Inside a hollow vertical column, a lead screw raises and lowers a sampling head that hangs outside. This part joins the two. Take the screw's axis as datum. The screw is 5 mm thick; its nut has an M8 thread 8 mm long and enters from above. A size 9 rail carriage presents its face 9 mm in front of the axis, with M3 threads 3 mm deep at 10 mm vertical and 15 mm horizontal spacing. The column's rear wall, from 15 to 18 mm behind the axis, has a slot 12 mm wide. The head's mounting face is 21 mm behind the axis, with two M3 screws 16 mm apart vertically. The probe hangs 36 mm behind the axis and 43 mm to one side, and can push up with 35 N. Expect 150 a year.

The push acts off to one side, so I want one stiff piece from carriage to head, with the nut between them. It is milled from 6061-T6 bar, light enough for the screw to move easily.

The body is 17 x 22 x 28 mm and bolts flat to the carriage. Four 3.4 mm holes run through it, so M3 x 20 screws from behind reach 3 mm into the carriage. The M8 thread for the nut is 10 mm deep, and its core hole continues through to let the screw pass. About 1.8 mm of metal remains between it and the screw holes.

An arm 9 mm wide goes out through the 12 mm slot with 1.5 mm free on each side. It keeps the full 28 mm height. The sideways load twists it with 35 x 43 = 1,500 N mm, only a few MPa. Two M3 threads, 9 mm deep, take the head.

The part in FreeCAD (millimetres):

```python
"""Z block. The screw's axis stands at x = 18, y = 20; x runs forward to the carriage, and z upward from the block's mid-height."""

import FreeCAD as App
import Part
from FreeCAD import Vector

X, Z = Vector(1, 0, 0), Vector(0, 0, 1)
PITCH = {1.6: 0.35, 2: 0.4, 2.5: 0.45, 3: 0.5, 4: 0.7, 5: 0.8, 6: 1, 8: 1.25, 10: 1.5}
CLEAR = {1.6: 1.8, 2: 2.4, 2.5: 2.9, 3: 3.4, 4: 4.5, 5: 5.5, 6: 6.6}


def grid(xs, ys, zs):
    return [(x, y, z) for x in xs for y in ys for z in zs]


RAILS = {15: dict(w=15, h=10, pitch=40, seat=5.5, screw=10, top=16, wide=32, long=59, holes=(25, 25), deep=4),
         12: dict(w=12, h=8, pitch=25, seat=3.5, screw=8, top=13, wide=27, long=45, holes=(20, 20), deep=3.5),
         9: dict(w=9, h=6.5, pitch=20, seat=3, screw=6, top=10, wide=20, long=29, holes=(10, 15), deep=3)}
Z_SEAT = 37
COLUMN_AXIS = (18, 20)
Z_BLOCK_REAR = 10


def carriage_holes(size):
    along, across = RAILS[size]["holes"]
    return grid((-along / 2, along / 2), (-across / 2, across / 2), [RAILS[size]["top"]])


def block(x0, x1, y0, y1, z0, z1):
    return Part.makeBox(x1 - x0, y1 - y0, z1 - z0, Vector(x0, y0, z0))


def drill(shape, d, points, way, depth):
    for p in points:
        shape = shape.cut(Part.makeCylinder(d / 2, depth, Vector(*p), way))
    return shape


def tap(shape, size, points, way, depth, beyond=None):
    """A blind thread, with the core hole that runs on under it."""
    shape = drill(shape, size, points, way, depth)
    return drill(shape, size - PITCH[size], points, way, depth + (beyond or 3 * PITCH[size]))


front, (x, y) = Z_SEAT - RAILS[9]["top"], COLUMN_AXIS
slide = block(Z_BLOCK_REAR, front, y - 11, y + 11, -14, 14)
slide = slide.fuse(block(-3, Z_BLOCK_REAR, y - 4.5, y + 4.5, -14, 14)).removeSplitter()
slide = drill(slide, CLEAR[3], [(front, y + v, u) for u, v, _ in carriage_holes(9)], X * -1, front - Z_BLOCK_REAR)
slide = tap(slide, 8, [(x, y, 14)], Z * -1, 10, 18)
slide = tap(slide, 3, [(-3, y, -8), (-3, y, 8)], X, 9)

result = slide
Part.show(result)
```
